A lifting frame is pushed up at four points by upright links. At each point we need an eye under the frame for the link's top pin.

Take the pin's axis as datum. The frame's flat underside is 30 mm above it, and your part is welded there, with 34 mm to the nearest edge of the frame. The pin is one used all over the linkage: 20 mm, with a press seat 15 mm long and a 24 mm head on the inner side. The link runs on the outer side, its middle 9 mm from your outer face, and leans by up to 6 degrees. Below the axis 40 mm are free.

With the rack off centre lengthwise and hard braking, two links push with 3.5 kN each while the others pull with 0.4. Four per robot make 6,000 a year. The four pins must line up once everything is welded.

The pin sets the thickness: a 15 mm press seat wants a 15 mm plate. S355 welds well to the frame. The blank is laser-cut from 16 mm plate and faced on both sides, because head and link both bear on those faces.

The link pushes beside the plate, not in it. From the middle of the lug that is 16.5 mm, so 3.5 kN bends it with 58 N m. Across the pin hole, about 21 mm of steel remains and sees some 75 MPa.

The lug widens from 34 mm at its foot to 52 at the frame, where it gives the weld length and stays 8 mm inside the frame's edge. Below the pin it ends 18 mm down, with corners of 15 mm radius.

The 20 mm bore has a lead-in on one face for pressing. The blank's hole is cut at only 18 mm. After welding it is bored true and then reamed, from outside and all four in one clamping, so weld distortion doesn't put the pins out of line. A reamer alone would follow the shifted hole.

The model, in build123d:

```python
"""Frame lug."""

from build123d import *

ARM_T = 15  # plate of all arms, levers and links
STROKE = 60
LEVER_Z = 112
LINK_L = 80
PIN_D = 20
EYE_R = 18
LEAD_IN = 0.5
FRAME_Z = 192
TIP_Z = LEVER_Z - STROKE / 2
LUG_Z = TIP_Z + LINK_L
ORIGIN = [(0, 0)]


def sunk_holes(diameter, mouth, top, spots=ORIGIN):
    with Locations(*[(x, y, top) for x, y in spots]):
        CounterSinkHole(diameter / 2, mouth / 2, counter_sink_angle=90)


def seats(diameter, top, spots=ORIGIN):
    """H7 bores with a lead-in."""
    sunk_holes(diameter, diameter + 2 * LEAD_IN, top, spots)


def outline(*corners, radius=0):
    """A polygon whose corners are rounded by radius, or by their own third number."""
    with BuildSketch() as sketch:
        Polygon(*[c[:2] for c in corners], align=None)
        for x, y, *own in corners:
            if r := own[0] if own else radius:
                fillet(sketch.vertices().sort_by_distance((x, y, 0))[0], r)
    return sketch.sketch


def both_ways(half):
    """The corners of a half outline, followed by their mirror image across x = 0."""
    return [*half, *[(-x, *rest) for x, *rest in reversed(half)]]


with BuildPart() as lug:
    extrude(outline(*both_ways([(26, FRAME_Z - LUG_Z), (EYE_R - 1, -EYE_R, 15)])), ARM_T)
    seats(PIN_D, ARM_T)

result = lug.part
```
